Between the two discs of a gate valve hangs a loose piece that spreads them against their seats at the end of the closing stroke. Design that piece.

Datum: middle of the shut gate, z up, x along the pipe. Each disc's back lies at x = ±4. Each has a 20° ramp, 22 mm wide, through x = ±8 at z = 0 and nearer the middle higher up. Below it is a recess 29 mm wide, from z = -14.5 to -5.5 and out to x = ±12; its floor lifts your piece when the valve opens. The stem's head is at z = 13. The body offers a flat landing at z = -30, 8 mm wide along x and 38 mm long.

The stem can push with 4 kN; allow for all of it reaching the landing. It works in water or steam to 225 °C; 6,000 a year.

All the load is compression, so grey iron suits it, sand cast with the parting midway between the ramps and 2° draft on the sides.

The ramps match the discs' 20° and run from z = -7 to 6.5. That leaves 6.5 mm below the stem's head, so the discs can sink further as the seats wear. The body is 21 mm wide, 1 mm less than the ramp pockets.

Below z = -13 it narrows to a foot 5 mm thick, which leaves 1.5 mm on each side between the disc backs. The foot's end is about 5 x 21 mm, so 4 kN gives 38 MPa. The shoulders above the foot hang about 1.5 mm over the discs' ledges when shut, and are what the ledges lift.

The casting carries 2 mm of stock on its sole. That is milled first, and the ramps are then milled from it so both discs close level.

The model, in CadQuery:

```python
"""Wedge, finished. Narrow end up, on a foot that meets the body's landing at RIDGE_Z; a stock above 0 gives the casting, with stock on the ramps and WEDGE_STOCK on the sole."""

from math import radians, tan
import cadquery as cq

DRAFT = 1
EDGE = 1.5
SLOPE = tan(radians(DRAFT))
RIDGE_Z = -30
RAMP = 20
RAMP_X = 8
WEDGE_W, WEDGE_TOP, WEDGE_HEEL, WEDGE_BASE, FOOT_T, WEDGE_STOCK = 21, 6.5, -7, -13, 5, 2
RAMP_SLOPE = tan(radians(RAMP))
stock = 0

top, heel = (RAMP_X - z * RAMP_SLOPE for z in (WEDGE_TOP, WEDGE_HEEL))
foot, sole, lean = FOOT_T / 2, RIDGE_Z - WEDGE_STOCK, 2 * SLOPE

profile = cq.Sketch().rect(WEDGE_W, WEDGE_TOP - sole).vertices().fillet(EDGE)
ramp_waste = (
    cq.Workplane("XZ")
    .polyline([(top + stock, WEDGE_TOP), (heel, WEDGE_HEEL + stock / RAMP_SLOPE), (heel, WEDGE_TOP)])
    .close()
    .extrude(WEDGE_W, both=True)
)
foot_waste = (
    cq.Workplane("XZ")
    .polyline([(foot, sole - 1), (heel, sole - 1), (heel, WEDGE_BASE + (heel - foot) * lean), (foot, WEDGE_BASE)])
    .close()
    .extrude(WEDGE_W, both=True)
    .edges(cq.selectors.NearestToPointSelector((foot, 0, WEDGE_BASE)))
    .fillet(1)
)
wedge = (
    cq.Workplane("YZ", origin=(0, 0, (WEDGE_TOP + sole) / 2))
    .placeSketch(profile)
    .extrude(heel, taper=2 * DRAFT)
    .cut(ramp_waste)
    .cut(foot_waste)
)
wedge = wedge.mirror("YZ", union=True)
if not stock:
    below = cq.Workplane("XY", origin=(0, 0, RIDGE_Z)).rect(2 * WEDGE_W, 2 * WEDGE_W).extrude(-WEDGE_W)
    wedge = wedge.cut(below)

result = wedge
```
